Design the joint face between a palletizer's welded arm and its lift carriage, a 20 mm plate, 260 mm wide, that can be tapped M12. Heights run from the joint's lower edge and widths from the arm's middle: the arm brings two 50 x 100 mm tubes, centred 118.5 mm out and 59 to 159 mm high, and two 5 mm webs with outer faces at 148.5 mm, 18 to 268 mm high. Behind the carriage plate, rail blocks fill 68 to 116 mm out up to 90 mm high, and ribs 35 to 61 mm out over the full height. The joint carries 3.6 kNm of arm and bag downward and, in the slew's quick stop, up to 3.1 kNm sideways, must come apart and go back without realignment, and has to fit a hood 303 mm wide inside.

The joint is a plain bolted plate, 300 x 278 mm, laser-cut from 20 mm S235. Tubes and webs are welded to its front; the back is then faced square to the arm's rails, down to 18 mm, because welding pulls it out of true.

Eight M12 screws go in from the front, where tubes, blocks and ribs leave room. Two sit low, 21 mm either side of the middle at 33 mm, between the ribs. Two stand at 76 mm out and 178 mm up, just above the tubes and inward of them. Four are at the top, 76 and 110 mm out and 248 mm up, since the arm's weight tries to open the joint there. Tipping about the lower edge, 3.6 kNm puts about 2.9 kN on each of those four. The 3.1 kNm sideways, tipping about the carriage's side edge at 130 mm, adds at most 4.1 kN, and the sum of 7.0 kN is still far below an M12's preload.

Two 10 mm dowels on the middle line, at 83 and 193 mm, bring the arm back to its place. Their holes are reamed through plate and carriage screwed together.

The model, in FreeCAD:

```python
"""Arm root. It lies with its back, the joint face, at z = 0, and its height runs along y from the lower edge. The constants give heights from the floor."""

import FreeCAD as App
import Part
from FreeCAD import Vector

SIDES = (-1, 1)
CLEAR = {3: 3.4, 4: 4.5, 5: 5.5, 6: 6.6, 8: 9, 10: 11, 12: 13.5, 20: 22}
LEAD_IN = 0.5
EDGE_BREAK = 0.5
CARRIAGE_Z = 1262
ROOT_T = 18
ROOT_TOP = 1540
ROOT_BOLTS = [(s * y, z) for s in SIDES for y, z in ((21, 1295), (76, 1440), (76, 1510), (110, 1510))]
ROOT_DOWELS = [(0, 1345), (0, 1455)]
ROOT_W = 300


def through(shape, d, points):
    return shape.cut([Part.makeCylinder(d / 2, ROOT_T + 2, Vector(x, y, -1)) for x, y in points])


def led_in(shape, d, points, z):
    """Chamfers the mouths of fitting holes, in the face at z that looks down."""
    return shape.cut([Part.makeCone(d / 2 + LEAD_IN, d / 2, LEAD_IN, Vector(x, y, z)) for x, y in points])


def break_edges(shape, z):
    """Chamfers the outline of a plate's face at that height."""
    outline = [e for e in shape.Edges if all(abs(v.Z - z) < 0.01 for v in e.Vertexes)]
    return shape.makeChamfer(EDGE_BREAK, outline)


def on_carriage(points):
    return [(y, z - CARRIAGE_Z) for y, z in points]


ROOT_H = ROOT_TOP - CARRIAGE_Z

root = Part.makeBox(ROOT_W, ROOT_H, ROOT_T, Vector(-ROOT_W / 2, 0, 0))
root = root.makeFillet(3, [e for e in root.Edges if abs(e.CenterOfMass.z - ROOT_T / 2) < 0.01])
root = break_edges(root, 0)
root = through(root, CLEAR[12], on_carriage(ROOT_BOLTS))
root = through(root, 10, on_carriage(ROOT_DOWELS))
root = led_in(root, 10, on_carriage(ROOT_DOWELS), 0)

result = root
Part.show(result)
```
